Brings the drive for a robot's wrist tilt from a gear on one cheek to a reducer on the other, through a hollow gear. Distances along the axis from the wrist centre:
- Driving gear at 141 to 157: bore Ø18 with 0.5 mm chamfers, keyway for a 6 × 6 × 14 key.
- Hollow gear with end faces at 26.4 (in a Ø41 dish) and 140.6, and needle bearings for a Ø20 shaft at 27 to 43 and 124 to 140. They have no inner rings.
- Reducer's input from −78 to −150: involute spline, 18 teeth, module 1, 25 degrees.
- Nothing else holds the shaft lengthways; it may float under 1 mm.
- Peak torque 88 N m both ways, in grease.

The needles run straight on this shaft, so its surface must be hard: 16MnCr5, turned from bar, case-hardened and ground to Ø20.

A Ø30 collar stops 0.3 mm short of the hollow gear at one end, and the driving gear stands 0.4 mm off it at the other. Between them they hold the shaft lengthways with 0.7 mm of float, and no circlip is needed.

The driving gear sits on a Ø18.03 end, and the step at 141 is its shoulder. A 0.5 mm chamfer like those on the other corners would give the gear no flat to stand on: it would leave the step a face only out to Ø19, and the gear's face begins there, outside its own chamfer. So the step's chamfer is only 0.2 mm high, which leaves a flat 0.3 mm wide. It is still 0.5 mm long, to lead the shaft into the needles. The key alone would be crushed by 88 / 0.009 = 9.8 kN on so short a length. The 0.03 mm press fit should hold over 100 N m by friction, so it carries the torque and the key is a safeguard.

At the reducer the spline is 32 mm long and slides in. Behind it the hob runs out in a groove of Ø15.3. That is the weakest section, with 125 MPa of shear at the peak.

The part in CadQuery (millimetres):

```python
"""Tilt shaft."""

import math
import cadquery as cq

PRESS = 0.02
SLIP = 0.04
EDGE = 0.5  # lead-in chamfer of turned pieces


def polar(radius, angle):
    return radius * math.cos(math.radians(angle)), radius * math.sin(math.radians(angle))


# DIN 6885 A, on the +x side of a shaft along z
KEY_WIDTH, KEY_LENGTH, KEY_SUNK = 6, 14, 3.5

# Involute spline, module 1 and 25 degrees, centred on its flanks
MODULE, SMALL_SPLINE = 1, 18
PRESSURE_ANGLE, SPLINE_BACKLASH = 25, 0.015
SPLINE_START, SPLINE_END = -109, -77
RUN_OUT = 10
OUTSIDE = MODULE * (SMALL_SPLINE + 2 * 0.95)
RELIEF = MODULE * (SMALL_SPLINE - 2.7)  # the diameter of a groove in which the hob runs out


def half_gap(radius):
    """Half the angle between two involute flanks at that radius."""
    pressure = math.radians(PRESSURE_ANGLE)
    roll = math.acos(MODULE * SMALL_SPLINE / 2 * math.cos(pressure) / radius)
    return math.degrees(
        (math.pi / 2 + SPLINE_BACKLASH) / SMALL_SPLINE + math.tan(roll) - roll - math.tan(pressure) + pressure
    )


MITRE_DISH = 26.4  # height of the mitre gear's dished face
FLOAT = 0.3
CROSS_SHAFT_D = 20
COLLAR_D = 30
COLLAR_START, COLLAR_END = 18, MITRE_DISH - FLOAT
GEAR_START, GEAR_END = 141, 157
GEAR_SEAT = 18
STEP_CHAMFER = 0.2  # height of the chamfer on the driving gear's shoulder; the gear's own takes 0.5 of the face
KEY_Z = 149

spline_r = OUTSIDE / 2
relief_r = RELIEF / 2
journal_r = (CROSS_SHAFT_D - SLIP) / 2
collar_r = COLLAR_D / 2
shaft_r = CROSS_SHAFT_D / 2
seat_r = (GEAR_SEAT + 1.5 * PRESS) / 2
relief_end = SPLINE_END + RUN_OUT

# Turned contour as (r, z)
contour = [
    (0, SPLINE_START),
    (spline_r - EDGE, SPLINE_START),
    (spline_r, SPLINE_START + EDGE),
    (spline_r, SPLINE_END - EDGE),
    (spline_r - EDGE, SPLINE_END),
    (relief_r, SPLINE_END),
    (relief_r, relief_end),
    (journal_r - EDGE, relief_end),
    (journal_r, relief_end + EDGE),
    (journal_r, COLLAR_START),
    (collar_r - EDGE, COLLAR_START),
    (collar_r, COLLAR_START + EDGE),
    (collar_r, COLLAR_END - EDGE),
    (collar_r - EDGE, COLLAR_END),
    (shaft_r, COLLAR_END),
    (shaft_r, GEAR_START - EDGE),
    (shaft_r - STEP_CHAMFER, GEAR_START),  # the rim of the shoulder's face
    (seat_r, GEAR_START),
    (seat_r, GEAR_END - EDGE),
    (seat_r - EDGE, GEAR_END),
    (0, GEAR_END),
]
shaft = cq.Workplane("XZ").polyline(contour).close().revolve(360, (0, 0, 0), (0, 1, 0))

# One tooth stands on +x
pitch = MODULE * SMALL_SPLINE / 2
root, tip = pitch - 1.25 * MODULE, pitch + 1.1 * MODULE
foot = pitch * math.cos(math.radians(PRESSURE_ANGLE)) + 0.05 * MODULE
middle = 180 / SMALL_SPLINE
upper, lower = (
    [polar(r, middle + s * half_gap(r)) for r in (foot, pitch - 0.2 * MODULE, tip)] for s in (1, -1)
)
gap = (
    cq.Workplane("XY", origin=(0, 0, SPLINE_START - 1))
    .moveTo(*upper[0])
    .threePointArc(upper[1], upper[2])
    .lineTo(*lower[2])
    .threePointArc(lower[1], lower[0])
    .lineTo(*polar(root, middle - half_gap(foot)))
    .lineTo(*polar(root, middle + half_gap(foot)))
    .close()
    .extrude(SPLINE_END - SPLINE_START + 2)
)
for k in range(SMALL_SPLINE):
    shaft = shaft.cut(gap.rotate((0, 0, 0), (0, 0, 1), k * 360 / SMALL_SPLINE))

# Keyseat of the side gear
keyseat = (
    cq.Workplane("YZ", origin=(GEAR_SEAT / 2 - KEY_SUNK, 0, KEY_Z))
    .slot2D(KEY_LENGTH, KEY_WIDTH, 90)
    .extrude(GEAR_SEAT / 2 + KEY_SUNK)
)

result = shaft.cut(keyseat)
```
